A blue panel is wanted to close a decorative window in the left front of a robot's body shell, from behind.

The window is cut square to a plane turned 50 degrees from the front towards the robot's left. Its edge is a smooth closed curve through these points (across from the robot's upright axis, growing to the rear; height above floor): (-15, 438), (-3, 461), (35, 468), (76, 464), (85, 440), (64, 405), (24, 395), (-5, 411).

The shell is 3 mm thick. Its outside is |x/a|^n + |y/b|^n = 1, with a, b, n = 198, 172, 2.4 at height 280; 181, 162, 2.55 at 400; 164, 153, 2.9 at 500; x then shrinks by 0.052·|y|/a.

Visitors may press on it with 40 N, and it is wiped daily. No fixing may show. We build 30 a year.

With nothing allowed to show, the panel is bonded to the inside of the shell. It therefore has to match the shell's double curve, or the glue line would open at the ends. I take the shell's inner face, step back 0.1 mm for the adhesive, and make the panel 1.6 mm thick from there.

The outline is the window's curve grown by 5 mm all round. With an edge some 280 mm long, that lap gives roughly 1,400 mm² of glue. A 40 N push puts about 0.03 MPa on it, which leaves plenty for uneven bonding.

A formed sheet would need its own tool and trimming jig for 30 pieces a year. Resin printing gives the curve directly, and the panel is sanded and painted blue before it goes in, so the colour ends cleanly at the window's edge.

The model, in CadQuery:

```python
"""Left upper oval."""

import math
import cadquery as cq

SHELL_WALL, DRAFT = 3, 3  # of the vacuum formed pieces
TRUNK = [(120, 217, 185, 191, 2.3), (160, 212, 181, 187, 2.3), (280, 198, 172, 175, 2.4), (400, 181, 162, 160, 2.55), (500, 164, 153, 147, 2.9), (560, 155, 149, 140, 3.4),
         (610, 153, 146, 135, 4), (670, 159, 140, 129, 4.4), (750, 172, 130, 120, 4.4), (810, 176, 121, 113, 4.2), (870, 176, 112, 106, 4.2)]
HEM = 170
TRUNK_TOP = 824
SHIELD_HALF, SHIELD_TOP, SHIELD_HIGH, SHIELD_BLEND = 100, 630, 90, 22
HOLLOW_HALF, HOLLOW_LOW, HOLLOW_DEEP = 114, 300, 9
DISH_HALF, DISH_Z, DISH_HIGH, DISH_RIM, DISH_DEEP = 72, 388, 168, 0.4, 16
OVAL_TURN, OVAL_WALL, OVAL_LAP = 50, 1.6, 5  # the ovals are seen square from this turn; their outlines, across and high:
OVALS = [[(-15, 438), (-3, 461), (35, 468), (76, 464), (85, 440), (64, 405), (24, 395), (-5, 411)],
         [(-35, 342), (-18, 368), (25, 376), (78, 381), (94, 358), (78, 311), (35, 291), (-2, 293), (-28, 314)],
         [(-54, 234), (-37, 258), (5, 266), (62, 272), (99, 266), (93, 222), (48, 198), (-12, 197), (-44, 211)]]
BOND = 0.1


def blend(rows, at):
    """The row at that height, on curves that pass through the given rows and never overshoot them."""
    steps = [b[0] - a[0] for a, b in zip(rows, rows[1:])]
    rates = [[(v - u) / h for u, v in zip(a, b)] for a, b, h in zip(rows, rows[1:], steps)]
    slopes = [rates[0], *([2 * p * q / (p + q) if p * q > 0 else 0 for p, q in zip(a, b)] for a, b in zip(rates, rates[1:])), rates[-1]]
    k = min(max(sum(r[0] <= at for r in rows) - 1, 0), len(steps) - 1)
    t, h = (at - rows[k][0]) / steps[k], steps[k]
    return [(1 + 2 * t) * (1 - t) ** 2 * a + t * (1 - t) ** 2 * h * p + t * t * (3 - 2 * t) * b + t * t * (t - 1) * h * q for a, b, p, q in zip(rows[k], rows[k + 1], slopes[k], slopes[k + 1])]


def oval(half, deep, full, turn):
    """The point of a section that lies at that turn from its side. full: 2 is an ellipse, 5 nearly square."""
    c, s = math.cos(turn), math.sin(turn)
    r = (abs(c) ** full + abs(s) ** full) ** (-1 / full)
    return half * r * c, deep * r * s


def ease(inside, width):
    """0 outside an edge, 1 from width inside it, and a smooth step between."""
    t = min(max(inside / width, 0), 1)
    return t * t * (3 - 2 * t)


def relief(x, z):
    """How far the belly lies out of the plain body: the shield under the screen, the hollow below it and the oval dish."""
    shield = ease((1 - ((abs(x) / SHIELD_HALF) ** 3 + (max(SHIELD_TOP - z, 0) / SHIELD_HIGH) ** 3) ** (1 / 3)) * SHIELD_HIGH + SHIELD_BLEND / 2, SHIELD_BLEND)
    hollow = ease(HOLLOW_HALF - abs(x), 32) * ease(z - HOLLOW_LOW, 180) * ease(SHIELD_TOP + 10 - z, 70)
    dish = ease(1 - math.hypot(x / DISH_HALF, (z - DISH_Z) / DISH_HIGH), DISH_RIM) * (1 - 0.8 * ease(z - DISH_Z, DISH_HIGH))
    return -HOLLOW_DEEP * hollow * (1 - 0.75 * shield) - DISH_DEEP * dish


def trunk_point(side, z, turn):
    """A point of the body's outside; side -1 is the front, 1 the rear; turn runs from 0 at the left seam to 180 at the right."""
    _, half, front, rear, full = blend(TRUNK, z)
    x, y = oval(half, front if side < 0 else rear, full, math.radians(turn))
    x *= 1 - math.tan(math.radians(DRAFT)) * y / half
    return cq.Vector(x, side * (y + (relief(x, z) if side < 0 else 0)), z)


def trunk_place(side, z, turn, inset=0.0):
    """The plane that touches the body there, its z pointing out and its y up."""
    across = (trunk_point(side, z, turn + 0.2) - trunk_point(side, z, turn - 0.2)) * side
    out = across.cross(trunk_point(side, z + 0.5, turn) - trunk_point(side, z - 0.5, turn)).normalized()
    return cq.Plane(trunk_point(side, z, turn) - out * inset, across, out)


def trunk(side, inset=0.0):
    """All that lies behind the front skin (or before the rear skin), inset from the outside; it runs past the hem, the top and the seams."""
    columns, levels = (61, 65) if side < 0 else (41, 41)
    low, high = HEM - 24 - inset, TRUNK_TOP + 24 + inset
    grid = [[trunk_place(side, low + (high - low) * k / (levels - 1), -6 + 192 * i / (columns - 1), inset).origin for i in range(columns)] for k in range(levels)]
    skin = cq.Face.makeSplineApprox(grid, tol=0.12, minDeg=3, maxDeg=3)
    return cq.Workplane(obj=cq.Solid.extrudeLinear(skin, cq.Vector(0, -side * (260 + inset), 0)))


def oval_plane(side):
    turn = math.radians(side * OVAL_TURN)
    return cq.Plane((0, 0, 0), (math.cos(turn), math.sin(turn), 0), (math.sin(turn), -math.cos(turn), 0))


def oval_outline(side, k, grow=0.0):
    """The points of an oval's outline in its plane, grown all round."""
    line = cq.Edge.makeSpline([cq.Vector(side * u, z, 0) for u, z in OVALS[k]], periodic=True)
    spots = [line.positionAt(i / 32) + line.tangentAt(i / 32).cross(cq.Vector(0, 0, -side)) * grow for i in range(32)]
    return [(p.x, p.y) for p in spots[::-side]]


def oval_prism(side, k, grow=0.0):
    return (
        cq.Workplane(oval_plane(side))
        .workplane(offset=110)
        .spline(oval_outline(side, k, grow), periodic=True, makeWire=True)
        .extrude(130)
    )


def make_left_oval(k):
    """A blue panel that is bonded behind its window."""
    return (
        oval_prism(1, k, OVAL_LAP)
        .intersect(trunk(-1, SHELL_WALL + BOND))
        .cut(trunk(-1, SHELL_WALL + BOND + OVAL_WALL))
    )


result = make_left_oval(0)
```
